Both ends of a spray drone's two skids need a soft foot, which makes 1,600 a year. The skid is a 20 mm aluminium tube whose bare end sticks out 176 mm beyond a rigid leg joint; that joint is 26 mm across on the same axis and must not touch the ground. In a 3 g landing with a full tank each foot takes about 295 N, on stones, wet soil or a pickup bed, and it should stay on the tube without tools or fasteners.

A soft layer all round the tube can be pushed on at any angle, so the foot is a foam sleeve, foamed in a split mould round a mandrel.

Its 42 mm outside diameter gives 11 mm of foam round the tube and lifts the rigid joint 8 mm off flat ground. The bore is 19.2 mm, so the sleeve stretches 0.8 mm over the tube and holds by its own grip.

It is 184 mm long: 176 mm covers the bare tube up to the joint, and an 8 mm end wall covers the tube's cut edge. A 12 mm hole through that wall lets air out while the sleeve is pushed on. The outer edges have a 6 mm radius, so they catch less on crops and tear less easily. How far the foam sinks under 295 N has to be tested with the chosen density.

The model, in OpenSCAD:

```openscad
// Skid sleeve.

$fn = 96;

SKID_END = 268;
LEG_Y = 64;
TEE_L = 40;
SLEEVE_D = 42;
SLEEVE_END_T = 8;
SLEEVE_HOLE = 12;
SLEEVE_R = 6;
SLEEVE_BORE = 19.2;  // stretched over the skid
SLEEVE_L = SKID_END - LEG_Y - TEE_L / 2;

eps = 0.01;

// Half section of a cylinder with both rims rounded
module rounded_profile(d, l, r) {
    intersection() {
        translate([-d / 2, 0])
            offset(r) offset(delta = -r) square([d, l]);
        square([d / 2, l]);
    }
}

module skid_sleeve() {
    difference() {
        rotate_extrude() rounded_profile(SLEEVE_D, SLEEVE_L, SLEEVE_R);
        translate([0, 0, -eps])
            cylinder(d = SLEEVE_BORE, h = SLEEVE_L - SLEEVE_END_T + eps);
        translate([0, 0, -eps])
            cylinder(d = SLEEVE_HOLE, h = SLEEVE_L + 2 * eps);
    }
}

skid_sleeve();
```
